- Outer half of a mecanum wheel, 102 mm across, for a toy car. The rollers should stay in view.
- Datum: wheel centre, z outward.
- Eight rollers, 22 mm across, centred at radius 40 on z = 0 and tilted 45°; seen from outside, their outer ends lean anticlockwise. Each ends in a 4 mm stub, 22 to 26.2 mm from its middle, which turns in this plate.
- Inner plate: holds the rollers' other ends; three 2.9 mm screw holes at radius 24, one in line with a roller, in seats 5.5 across at z = 9, for 2.6 x 8 screws for plastics that reach 6.2 mm into this plate. Round the wheel screw its hub has a recess 8.2 across, from z = -1.6 down to -2.7, for the end of this plate's tube.
- Wheel screw: M2.5, head 5 across, seated at z = -2.7 and driven from outside.
- Trim ring: 50 across, lies on this plate at z = 23.9. Its six legs, 4.5 wide at radius 18.3 to 19.3, hook under a ledge at z = 19.1.
- Dropped from 1 m on one wheel; 200,000 a year.

Rollers in view and a drop on one wheel both point to clear polycarbonate. The plate is a skirt folded into eight pleats, about 1.3 mm thick where it faces the rollers. Each pleat has one face square to its roller and one that roofs the next.

On each pleat a lug holds a roller's stub in a pocket 4.3 mm wide. The pockets open toward the inner plate, so rollers are laid in and trapped when the plates close. The mould's parting follows the pleats and needs no slides. The lugs stay nearly 3 mm inside the rolling circle, so only the rollers touch the floor.

Three bosses reach down to z = 9 and take the screws in 2.3 mm pilots. The middle is dished, with twelve ribs. From the dish a tube runs down to z = -2.4, just short of the screw's seat, and guides screw and driver. Six slots in a ledge 1.4 mm thick take the trim ring's legs.

CAD program (CadQuery, mm):

```python
"""Outer plate A."""

from math import copysign, cos, pi, radians, sin, tan

import cadquery as cq

WHEEL_D = 102
DRAFT = 1
PC_PILOT_D = 2.3
BOSS_D = 5.4
HEAD_ROOM_D, WELL_D = 5.5, 8
GRIP = 1.8  # plastic under a head
ROLLERS, ROLLER_ANGLE = 8, 45
ROLLER_D = 22
ROLLER_CIRCLE = (WHEEL_D - ROLLER_D) / 2
STUB_D, STUB_END = 4, 26.2
LUG_FACE, LUG_BACK, LUG_PLAN = 22.3, 28, (4.3, 5.8, 16.8)  # along the roller; half axes and place of its oval
LUG_ROUND = 1.5
RIDGE_Z, SKIRT_T = 22, 1.9
RIDGE_Y = LUG_FACE / sin(radians(ROLLER_ANGLE)) - RIDGE_Z
PLATE_Z = RIDGE_Z + SKIRT_T
PLEAT_ROOT, VALLEY = 25, (41, 22.5)
SKIRT_PLAN = ((39.5, 9.5), (41, 18), (38, 23.5))
DISH_R, DISH_Z, DISH_WALL, DISH_RIBS = 15.5, 13, 1.4, 12
LEDGE_R, LEDGE_Z = 21, 20.5
HUB_BOSS_D, HUB_BOSS_Z = 9.5, 18
PLATE_SCREWS, PLATE_SCREW_R, PLATE_SCREW_Z = 3, 24, 9
HEX_FLOOR = 4.5
RING_D = 50
RING_TABS = 6
RING_TAB_W = 4.5
RING_LEG_R = (18.3, 19.3)


def post(d, z0, z1, at=(0, 0), draft=DRAFT):
    """A round post, d across at z0; it widens by the draft toward z1, up or down."""
    height = abs(z1 - z0)
    top_r = d / 2 + height * tan(radians(draft))
    return cq.Workplane(
        obj=cq.Solid.makeCone(d / 2, top_r, height, cq.Vector(*at, z0), cq.Vector(0, 0, copysign(1, z1 - z0)))
    )


def screw_boss(at, tip, root):
    return post(BOSS_D, tip, root, at, 0.6)


def pilot(at, mouth, floor, d):
    return post(d, mouth, floor, at, -0.55)


def around(shape, count, start=0):
    """Copies of a shape, turned about the wheel's axis."""
    return (
        cq.Workplane("XY")
        .polarArray(0, start, 360, count)
        .eachpoint(lambda loc: shape.val().moved(loc))
    )


def beyond(plane):
    """A block that fills the space in front of a plane."""
    return cq.Workplane(plane).rect(150, 150).extrude(50)


def roller_plane(along):
    """A plane square to the first roller's axis, at a distance from its middle."""
    y, z = sin(radians(ROLLER_ANGLE)), cos(radians(ROLLER_ANGLE))
    return cq.Plane(origin=(ROLLER_CIRCLE, along * y, along * z), xDir=(1, 0, 0), normal=(0, y, z))


def turned(x, y, k):
    """A plan point, moved on by k rollers."""
    a = 2 * pi / ROLLERS * k
    return x * cos(a) - y * sin(a), x * sin(a) + y * cos(a)


def pleats(lift):
    """All that lies under the wheel plate's pleated skirt: a petal square to each roller, and a roof over the next."""
    def ring(x, y, z):
        return [cq.Vector(*turned(x, y, k), z) for k in range(ROLLERS + 1)]

    valley_z = RIDGE_Z + RIDGE_Y - VALLEY[1]
    root, ridge = [ring(x, RIDGE_Y, RIDGE_Z + lift) for x in (PLEAT_ROOT, 56)]
    valley, rim = [ring(x, VALLEY[1], valley_z + lift) for x in (VALLEY[0], 53)]
    ridge_foot, rim_foot = ring(56, RIDGE_Y, -12), ring(53, VALLEY[1], -12)
    faces = [root[:-1], [p for pair in zip(ridge_foot[:-1], rim_foot) for p in pair]]
    for k in range(ROLLERS):
        faces += [
            [root[k], ridge[k], rim[k], valley[k]],
            [root[k], valley[k], root[k + 1]],
            [valley[k], ridge[k + 1], root[k + 1]],
            [valley[k], rim[k], ridge[k + 1]],
            [ridge[k], rim[k], rim_foot[k], ridge_foot[k]],
            [rim[k], ridge[k + 1], ridge_foot[k + 1], rim_foot[k]],
        ]
    shell = cq.Shell.makeShell([cq.Face.makeFromWires(cq.Wire.makePolygon(face, close=True)) for face in faces])
    return cq.Workplane(obj=cq.Solid.makeSolid(shell).fix())


def skirt():
    """The pleated skirt with its lugs, each with a pocket for a roller's stub that opens toward the other plate."""
    slant = sin(radians(ROLLER_ANGLE))
    lug = (
        cq.Workplane("XY", origin=(ROLLER_CIRCLE, LUG_PLAN[2], 8))
        .ellipse(LUG_PLAN[0] + 0.2, LUG_PLAN[1] + 0.2)
        .workplane(offset=PLATE_Z - 0.3 - 8)
        .ellipse(LUG_PLAN[0] - 0.3, LUG_PLAN[1] - 0.3)
        .loft()
        .cut(beyond(roller_plane(LUG_BACK)))
    )
    lug = lug.faces("%PLANE").faces("not <Z").edges().fillet(LUG_ROUND)

    r, end = STUB_D / 2 + 0.15, STUB_END + 0.25
    pocket_end = cq.Plane(
        origin=(0, (end + r) * slant, (end - r) * slant), xDir=(1, 0, 0), normal=(0, 1, tan(radians(DRAFT)))
    )
    pocket = (
        cq.Workplane(roller_plane(LUG_FACE - 1))
        .moveTo(r, 0)
        .threePointArc((0, -r), (-r, 0))
        .lineTo(-r - 0.2, 8)
        .lineTo(r + 0.2, 8)
        .close()
        .extrude(end - LUG_FACE + 1)
        .cut(beyond(pocket_end))
    )

    outline = [turned(x, y, k) for k in range(ROLLERS) for x, y in SKIRT_PLAN]
    ring_seat = cq.Workplane("XY", origin=(0, 0, RIDGE_Z - 2)).circle((RING_D + 3) / 2).extrude(SKIRT_T + 2.01)
    return (
        pleats(SKIRT_T)
        .intersect(cq.Workplane("XY").polyline(outline).close().extrude(PLATE_Z + 1))
        .union(ring_seat)
        .union(around(lug, ROLLERS))
        .cut(pleats(0))
        .cut(around(pocket, ROLLERS))
    )


def plate_screws():
    return [(PLATE_SCREW_R * cos(2 * pi * k / PLATE_SCREWS), PLATE_SCREW_R * sin(2 * pi * k / PLATE_SCREWS)) for k in range(PLATE_SCREWS)]


floor, tube = DISH_Z - DISH_WALL, -HEX_FLOOR + GRIP + 0.3

part = (
    skirt()
    .union(post(2 * (LEDGE_R + DISH_WALL), PLATE_Z - 1, LEDGE_Z - DISH_WALL, draft=-2))
    .union(post(2 * (DISH_R + DISH_WALL), LEDGE_Z - 1, floor, draft=-8))
)
for at in plate_screws():
    part = part.union(screw_boss(at, PLATE_SCREW_Z, RIDGE_Z + 1))

rib = (
    cq.Workplane("XZ")
    .polyline([(4, DISH_Z - 0.5), (DISH_R - 0.5, DISH_Z - 0.5), (DISH_R, DISH_Z + 3), (4, DISH_Z + 2)])
    .close()
    .extrude(0.5, both=True)
)
tab_slot = (
    cq.Workplane("XY", origin=(RING_LEG_R[0] - 0.1, 0, LEDGE_Z - 2))
    .box(RING_LEG_R[1] - RING_LEG_R[0] + 0.8, RING_TAB_W + 0.3, 3, centered=(False, True, False))
)
part = (
    part
    .cut(post(2 * LEDGE_R, PLATE_Z + 1, LEDGE_Z, draft=-2))
    .cut(post(2 * DISH_R + 0.5, LEDGE_Z + 1, DISH_Z, draft=-8))
    .union(post(HUB_BOSS_D, HUB_BOSS_Z, DISH_Z - 0.5, draft=3))
    .union(post(WELL_D, tube, floor + 0.5, draft=0.6))
    .union(around(rib, DISH_RIBS, 180 / DISH_RIBS))
    .cut(around(tab_slot, RING_TABS))
    .cut(post(HEAD_ROOM_D - 0.2, tube - 1, HUB_BOSS_Z + 1, draft=0.6))
)
for at in plate_screws():
    part = part.cut(pilot(at, PLATE_SCREW_Z, RIDGE_Z, PC_PILOT_D))

result = part
```
